Two of these lie under the 12 mm top plate of a robot's table and stop the plate from flexing below the arm. Each runs between two long rails of 40 × 90 mm tube, 3 mm wall, whose inner faces are 305 mm apart; the plate lies on rails and bearers alike. The bearers' centre lines are 115 mm to either side of the arm's axis. The arm's M10 foot screws come 1 mm through the plate, 80 mm to either side of that axis, and must stay clear.

Load: the arm tilts its foot with up to 285 N m in any direction and weighs 33 kg with its tool, so one bearer sees about 1,400 N at mid-span. It should sink less than 0.02 mm. Indoor use; 200 a year.

Stiffness decides here, not strength. I use the rails' own tube, 40 × 90 × 3 mm in S235 steel, standing on edge. Its second moment is (40×90³ − 34×84³)/12 = 750,000 mm⁴, so 1,400 N on a 305 mm span bends it by about 0.005 mm. The stress is 107 N m over 16,700 mm³, or 6 MPa.

The same section also means one stock size for rails and bearers, and upper and lower edges that line up with the rails for welding. The piece is sawn square to 305 mm and needs no holes. At 40 mm wide its inner face is 95 mm from the arm's axis, which leaves 10 mm beside the foot screws.

The part in CadQuery (millimetres):

```python
"""Stand bearer, drawn on end: its length runs up z from 0, and y, along the 90 mm side, points up in the table."""

import cadquery as cq

STAND_W = 395
LEG = 50
TUBE_WALL = 3
RAIL_H = 90

STAND_SPAN = STAND_W - 2 * LEG
w = LEG - 10
h = RAIL_H
length = STAND_SPAN + 10

bore = (
    cq.Workplane("XY")
    .rect(w - 2 * TUBE_WALL, h - 2 * TUBE_WALL)
    .extrude(length)
    .edges("|Z")
    .fillet(1)
)

result = (
    cq.Workplane("XY")
    .rect(w, h)
    .extrude(length)
    .edges("|Z")
    .fillet(4)
    .cut(bore)
)
```
